- Passes the clamping force of a hand-turned screw through a foam winglet to the tongue inside it.
- Heights are from the tongue's underside, on the screw's axis.
- The tongue is 2.8 mm thick, so its top is at 2.8 mm.
- The screw is a nylon M3 with an 8 mm head, which must bear at 11.5 mm.
- The foam between must not be crushed, and the part must stay in the winglet when the screw is out.
- Finger-tight load, used for every trip, in dry weather.
- 16,000 a year at two per aircraft.

Under a bare screw head the foam would yield, and the joint would loosen with every use. A small flanged sleeve in ABS carries the force instead.

The flange is 10 mm across, a little wider than the 8 mm head, and 1.2 mm thick. It stops the bush from sinking into the foam and gives the glue a face. The 6 mm shank ends at 2.95 mm, which is 0.15 mm above the tongue. The winglet therefore slides on freely, and the first part of the last turn closes the gap.

The bore narrows from 3.5 to 3.3 mm, which clears the M3 thread and lets the core pin draw out. The shank tapers slightly for the same reason. The bush is injection-moulded and parted under its flange.

CAD program (CadQuery, mm):

```python
"""Tip bush. z = 0 is the flange's top, where the screw head bears, 11.5 mm above the tongue's underside; the shank points down."""

import cadquery as cq

TIP_TONGUE_T = 2.8
TIP_PADS = (-7, 11.5)
BUSH_D = 6
BUSH_FLANGE = (10, 1.2)
TIP_PLAY = 0.15

(flange, thick), sole = BUSH_FLANGE, TIP_TONGUE_T + TIP_PLAY - TIP_PADS[1]
bush = (
    cq.Workplane("XZ")
    .polyline([(1.75, 0), (flange / 2, 0), (flange / 2, -thick), (BUSH_D / 2, -thick), (BUSH_D / 2 - 0.1, sole), (1.65, sole)])
    .close()
    .revolve(360, (0, 0), (0, 1))
)

result = bush
```
